Over the live terminals of an 80 A household meter goes a guard that can be opened only by breaking a 1.2 mm seal wire, yet lets an inspector see the clamped cables; the yearly number is 200,000. In mm from the wall and from the axis of an M3 insert on the centre line, whose boss ends at z 41 on a terminal block with its face at z 32, four cables of up to 11 mm leave the block at x ±13 and ±39, z 11, y -15.5, and run on downward or to either side. Behind the block the back of the meter's case runs on as an apron, up to 130 wide, with its face at z 4, from y 16.5 down to -15.5. Above, the meter's front cover offers a ledge 103 wide at z 54.5, from y 16.5 to 32.5, with its front at z 63; at (34,26) a coil spring, 3.4 across outside and 2.7 inside, must be carried with its end at z 60.5, to hold down a tamper switch with 3 N.

To guard the terminals and still show them, the hood is moulded in clear, flame-retardant polycarbonate, 2 mm thick.

Cables may leave in several directions, so it has a break-out panel for each below, 16 mm wide and 18 high, and a larger one in each side. The panels are 1.1 mm thick, and the groove round them leaves 0.35 mm, which tears there and not in the wall. Unused panels stay shut.

One screw holds the hood. It sits in a niche with its floor at z 49, and a post under that floor stands on the block's boss at z 41, so tightening does not bend the hood. A lip with a 2.6 mm bore keeps the M3 screw captive.

The seal wire runs from the screw through an eye beside it. The opening under the eye is walled down to 0.2 mm above the block, so a wire poked through it meets the block and not the terminals. A conical pin, 2.9 mm at its root, grips the end coils of the spring.

The part in CadQuery (millimetres):

```python
"""Terminal cover. Z is measured from the wall; the insert's axis, the brief's datum, stands at x 0, y 42.5."""

import math
import cadquery as cq

HALF = 68
LOW = 59
FLOOR = 4
LEDGE = 54.5
FRONT = 63
WALL = 2.5
DRAFT = 1
RIB_DRAFT = 0.5
PLAY = 0.2
SHUT_DRAFT = 3
ROOF = FRONT - WALL
NOTCH_HALF = 51.5
NOTCH_TOP = 75
TERMINAL_SEAL = (0, 42.5)
SEAL_M = 3
SEAL_GRIP = 8
KEEPER_D, KEEPER_T = 2.6, 2  # a lip that the thread is driven through once; it then keeps the screw by its waist
TAMPER = (34, 68.5)
POLE_PITCH = 26
POLES = [POLE_PITCH * (i - 1.5) for i in range(4)]
BLOCK_TOP = 32
BLOCK_BOSS_TOP = 41
HOOD_WALL, FOOT, FOOT_Z, CREST, HOOD_RIB_Y, KNOCKOUT_WALL = 2, -7, 27, 66, 40.5, 1.1
HOOD_END = LOW - 2.7  # where the side walls end, at the wall
TEAR_W, TEAR_WEB = 1, 0.35  # the groove round each cable panel, and what it leaves
NICHE_W, NICHE_TOP, NICHE_Z, LUG_Y, LUG_EYE = 17, 58, BLOCK_BOSS_TOP + SEAL_GRIP, 31, (2.6, 2, 2.5)
SPRING_D = 3.4
SPRING_WIRE = 0.35
SPRING_PIN_D, SPRING_PIN_Z = SPRING_D - 2 * SPRING_WIRE + PLAY, ROOF - 1.8  # a cone: only the end coils grip it


def at(x, y, z):
    return cq.Workplane("XY", origin=(x, y, z))


def shape(*corners):
    """A polygon; a third number rounds that corner."""
    points = [corner[:2] for corner in corners]
    sketch = cq.Sketch().polygon([*points, points[0]])
    for x, y, radius in (corner for corner in corners if len(corner) == 3):
        sketch = sketch.reset().vertices(cq.NearestToPointSelector((x, y, 0))).fillet(radius)
    return sketch.reset()


def mirrored(*half):
    return [*half, *[(-x, *rest) for x, *rest in reversed(half)]]


def span(half, y0, y1, z):
    return at(0, (y0 + y1) / 2, z).rect(2 * half, y1 - y0)


def notch_edge(grow):
    """Right half of the line on which the front cover meets the terminal cover."""
    return [(NOTCH_HALF + grow, LOW + grow, 8 - grow), (NOTCH_HALF + grow, NOTCH_TOP + grow, 4.5 + grow)]


def hood(inset):
    """The terminal cover's body, or with inset the room in it."""
    rise = FRONT - FOOT_Z
    radius = ((CREST - FOOT) ** 2 + rise ** 2) / (2 * rise)
    axis_z = FRONT - radius
    r = radius - inset
    outline = shape(*mirrored(
        (HALF - inset, FOOT + inset, 7 - inset),
        (HALF - inset, LOW + 0.9 - inset, 4 - inset),
        *notch_edge(0.9 - inset),
    ))
    profile = (
        cq.Workplane("YZ", origin=(-HALF - 1, 0, 0))
        .moveTo(CREST - r, axis_z)
        .threePointArc((CREST - r * math.sqrt(0.5), axis_z + r * math.sqrt(0.5)), (CREST, FRONT - inset))
        .lineTo(CREST + 40, FRONT - inset)
        .lineTo(CREST + 40, axis_z)
        .close()
        .extrude(2 * (HALF + 1))
    )
    return (
        cq.Workplane("XY")
        .placeSketch(outline)
        .extrude(FRONT + 1, taper=DRAFT)
        .intersect(profile)
        .edges()
        .filter(lambda e: min(v.Z for v in e.Vertices()) > 1)
        .fillet(max(2.5 - inset, HOOD_WALL / 2))
    )


def cable_panels(inset=0):
    """Outlines of the thin panels that break out: one in each side, four below."""
    panels = (
        cq.Workplane("YZ", origin=(-HALF - 1, 13, 0))
        .placeSketch(shape(*mirrored((13 - inset, 0), (12 - inset, 26 - inset, 10 - inset))))
        .extrude(2 * (HALF + 1))
    )
    below = (
        cq.Workplane("XZ", origin=(0, -1, 0))
        .placeSketch(shape(*mirrored((8 - inset, 0), (7.5 - inset, 18 - inset, 6 - inset))))
        .extrude(-FOOT)
    )
    for x in POLES:
        panels = panels.union(below.translate((x, 0, 0)))
    return panels


def is_niche_rim(edge):
    middle = edge.positionAt(0.5)
    return abs(middle.x) < NICHE_W and middle.y < CREST - 5 and middle.z > NICHE_Z + 5


def is_rib_root(edge):
    middle = edge.positionAt(0.5)
    return abs(middle.x) > HALF - 9 and abs(middle.y - HOOD_RIB_Y) < 1.2 and middle.z > FOOT_Z


tear_lines = cable_panels().cut(cable_panels(TEAR_W)).cut(hood(KNOCKOUT_WALL - TEAR_WEB))

room = hood(HOOD_WALL).union(cable_panels().intersect(hood(KNOCKOUT_WALL)))
# a shaft under the seal wire's eye, shut by the terminal block
room = room.cut(
    at(0, LUG_Y, NICHE_Z)
    .placeSketch(cq.Sketch().rect(LUG_EYE[0] + 2 * 1.7, LUG_EYE[1] + 2 * 1.7).vertices().fillet(1).reset())
    .extrude(BLOCK_TOP + PLAY - NICHE_Z, taper=RIB_DRAFT)
)
room = room.cut(
    at(0, NICHE_TOP / 2, FRONT)
    .slot2D(NICHE_TOP + 2 * HOOD_WALL, NICHE_W + 2 * HOOD_WALL, 90)
    .extrude(NICHE_Z - HOOD_WALL - FRONT, taper=DRAFT)
)
room = room.edges().filter(is_niche_rim).fillet(HOOD_WALL / 2)
room = room.cut(at(*TERMINAL_SEAL, NICHE_Z).circle(8.6 / 2).extrude(BLOCK_BOSS_TOP - NICHE_Z, taper=DRAFT))
# ribs that stand over the apron
for x in (HALF - 5.5, 5.5 - HALF):
    room = room.cut(at(x, HOOD_RIB_Y, FRONT).rect(11, 2.2).extrude(FLOOR + PLAY - FRONT, taper=RIB_DRAFT))
room = room.edges().filter(is_rib_root).fillet(HOOD_WALL / 3)
# seat and pin for the tamper switch's spring
room = room.cut(at(*TAMPER, FRONT).circle(SPRING_D / 2).extrude(ROOF - FRONT, taper=DRAFT))
room = room.cut(at(*TAMPER, ROOF).circle(SPRING_PIN_D / 2).extrude(SPRING_PIN_Z - ROOF, taper=8))

cover = hood(0).cut(span(HALF - HOOD_WALL - 0.1, LOW - 4, NOTCH_TOP + 5, 0).extrude(LEDGE, taper=DRAFT))
# the room that the case takes under the terminal cover's tongue
cover = cover.cut(span(HALF + 5, HOOD_END, NOTCH_TOP + 5, 0).extrude(LEDGE, taper=SHUT_DRAFT))
cover = cover.union(span(NICHE_W, LOW - 5, LOW, LEDGE).extrude(NICHE_Z - HOOD_WALL - LEDGE, taper=DRAFT))
cover = cover.cut(room)
cover = cover.cut(
    at(0, NICHE_TOP / 2, FRONT).slot2D(NICHE_TOP, NICHE_W, 90).extrude(NICHE_Z - FRONT, taper=DRAFT)
)
# the sealing screw's hole: the lip, and behind it room for the whole thread
cover = cover.cut(at(*TERMINAL_SEAL, NICHE_Z).circle(KEEPER_D / 2).extrude(-KEEPER_T))
cover = cover.cut(
    at(*TERMINAL_SEAL, NICHE_Z - SEAL_GRIP)
    .circle((SEAL_M + 0.5) / 2)
    .extrude(SEAL_GRIP - KEEPER_T, taper=RIB_DRAFT)
)
# eye for the seal wire
cover = cover.union(at(0, LUG_Y, NICHE_Z).rect(7, LUG_EYE[1]).extrude(4.5, taper=DRAFT))
cover = cover.cut(
    at(0, LUG_Y, BLOCK_TOP + PLAY)
    .rect(LUG_EYE[0] + 2 * 0.3, LUG_EYE[1] + 2 * 0.3)
    .extrude(NICHE_Z + LUG_EYE[2] - BLOCK_TOP - PLAY, taper=RIB_DRAFT)
)
cover = cover.cut(tear_lines)

result = cover
```
